This panel closes the bottom of a fan cabinet, 489 mm square between its bars, and carries the electrical parts. Positions are from its centre, x right and y rearward. Screws (ST4.8) enter frame lands 2.9 mm above the outer face at (±176, ±234.5), (±234.5, ±176) and (±234.5, 75). A 5 mm foam tape 10 mm above that face seals at 25 to 40% squeeze.

Two steel rails lie underneath along y = -176 and y = 75, and share the side screws there through sunk seats. A 17.6 kg fan stands on rubber mounts whose M6 studs go down into the rails at x = -75 and 142. A capacitor needs an M8 rivet nut, 11 mm across, at (-100, 165). M5 bolts hold a terminal box at (70.5, 220.5) and (219.5, 151.5); M5 earth studs stand at (119, 211), (171, 211) and (218, 20). Suction is 490 Pa; 3,000 a year.

The rails take the fan's weight directly under its mounts, so the panel only has to resist suction, 490 Pa x 0.488² = 117 N, and hold light electrical parts. Galvanised sheet of 0.9 mm does that. It is punched on a turret and folded, which suits a piece with this many holes.

The tray is 488 mm square with 0.5 mm of gap all round. A 6.6 mm rim leaves 3.4 mm for the 5 mm tape, a squeeze of 32%. The folded flanges stop short of each other and leave the rim open by 1.3 mm at each of its four corners, where air would leak in below the tape. A dab of neutral-cure sealant therefore closes each corner, and sets before the panel is fitted.

Ten screw seats are sunk 2 mm, so their upper faces bear on the frame's lands. At the four shared places the rails' own seats nest into them from below, and one screw clamps rail, panel and frame together.

The remaining holes are plain: 6.6 mm for the four mount studs, 11 mm for the capacitor's rivet nut and 5.5 mm for the earth studs and box bolts.

The part in FreeCAD (millimetres):

```python
"""Floor panel."""

import math

import FreeCAD as App
import Part
from FreeCAD import Vector

SHEET = 0.91
BEND = 0.9
FOLD = BEND + SHEET
WIDTH = 525
BAR = 18
GAP, RIM = 0.5, 6.6
SCREW_IN, SCREW_PITCH = 28, 352
SEAT = 9.2
SEAT_DEPTH = 2
SCREW_HOLE = 5.3
M5_HOLE = 5.5
M6_HOLE = 6.6
M8_NUT_HOLE = 11
AXIS_BACK = 212
MOUNT_XS = (-75, 142)
BOX_AT = (145, 186)
BOX_L = 160
BOX_W = 80
BOX_PILLAR = 5.5
BOX_EARTHS = [(-26, 25), (26, 25)]
CAPACITOR_AT = (-100, 165)
FLOOR_EARTH = (218, 20)
PANEL_W = WIDTH - 2 * (BAR + GAP)
TOP_SCREWS = [(s * x, t * y) for x, y in ((SCREW_PITCH / 2, WIDTH / 2 - SCREW_IN), (WIDTH / 2 - SCREW_IN, SCREW_PITCH / 2)) for s in (-1, 1) for t in (-1, 1)]
AXIS_Y = AXIS_BACK - WIDTH / 2
MOUNT_PITCH = SCREW_PITCH + 2 * AXIS_Y  # the front rail lies on the floor panel's front screws
RAIL_YS = [AXIS_Y + s * MOUNT_PITCH / 2 for s in (-1, 1)]
RAIL_SCREWS = [(s * (WIDTH / 2 - SCREW_IN), y) for y in RAIL_YS for s in (-1, 1)]
FLOOR_SCREWS = [p for p in TOP_SCREWS if p not in RAIL_SCREWS]
MOUNTS = [(x, y) for y in RAIL_YS for x in MOUNT_XS]
BOX_FIXINGS = [(s * (BOX_L / 2 - BOX_PILLAR), -s * (BOX_W / 2 - BOX_PILLAR)) for s in (-1, 1)]


def bent(x, y, depth):
    """The section of bent sheet."""
    def at(dx, z):
        return Vector(x + dx, y, z)

    c = math.sqrt(0.5)
    return Part.Face(Part.Wire([
        Part.Arc(at(0, 0), at(FOLD * c, FOLD - FOLD * c), at(FOLD, FOLD)).toShape(),
        Part.LineSegment(at(FOLD, FOLD), at(FOLD, depth)).toShape(),
        Part.LineSegment(at(FOLD, depth), at(BEND, depth)).toShape(),
        Part.LineSegment(at(BEND, depth), at(BEND, FOLD)).toShape(),
        Part.Arc(at(BEND, FOLD), at(BEND * c, FOLD - BEND * c), at(0, SHEET)).toShape(),
        Part.LineSegment(at(0, SHEET), at(0, 0)).toShape(),
    ]))


def rims(width, height, depth):
    """Four flanges folded up to an outline of this size."""
    flanges = []
    for turn, across, along in ((0, width, height), (90, height, width), (180, width, height), (270, height, width)):
        section = bent(across / 2 - FOLD, FOLD - along / 2, depth)
        flange = section.extrude(Vector(0, along - 2 * FOLD, 0))
        flanges.append(flange.rotated(Vector(0, 0, 0), Vector(0, 0, 1), turn))
    return flanges


def seated(sheet, thickness, seats, holes):
    """A sheet that lies on z = 0, with sunk screw seats and plain holes."""
    def cones(z):
        return [Part.makeCone(SEAT / 2 + SEAT_DEPTH, SEAT / 2, SEAT_DEPTH, Vector(x, y, z)) for x, y in seats]

    piece = sheet.multiFuse(cones(thickness)).cut(cones(0))
    drills = [Part.makeCylinder(d / 2, RIM + 2, Vector(x, y, -1))
              for d, places in [(SCREW_HOLE, seats), *holes] for x, y in places]
    return piece.cut(drills).removeSplitter()


FLOOR_HOLES = [(M6_HOLE, MOUNTS), (M8_NUT_HOLE, [CAPACITOR_AT]),
               (M5_HOLE, [FLOOR_EARTH] + [(BOX_AT[0] + x, BOX_AT[1] + y) for x, y in BOX_EARTHS + BOX_FIXINGS])]
height = PANEL_W
seats = FLOOR_SCREWS + RAIL_SCREWS
holes = FLOOR_HOLES

floor = Part.makeBox(PANEL_W - 2 * FOLD, height - 2 * FOLD, SHEET, Vector(FOLD - PANEL_W / 2, FOLD - height / 2, 0))
tray = floor.multiFuse(rims(PANEL_W, height, RIM)).removeSplitter()  # the rim's open corners get a dab of sealant, not drawn

result = seated(tray, SHEET, seats, holes)
Part.show(result)
```
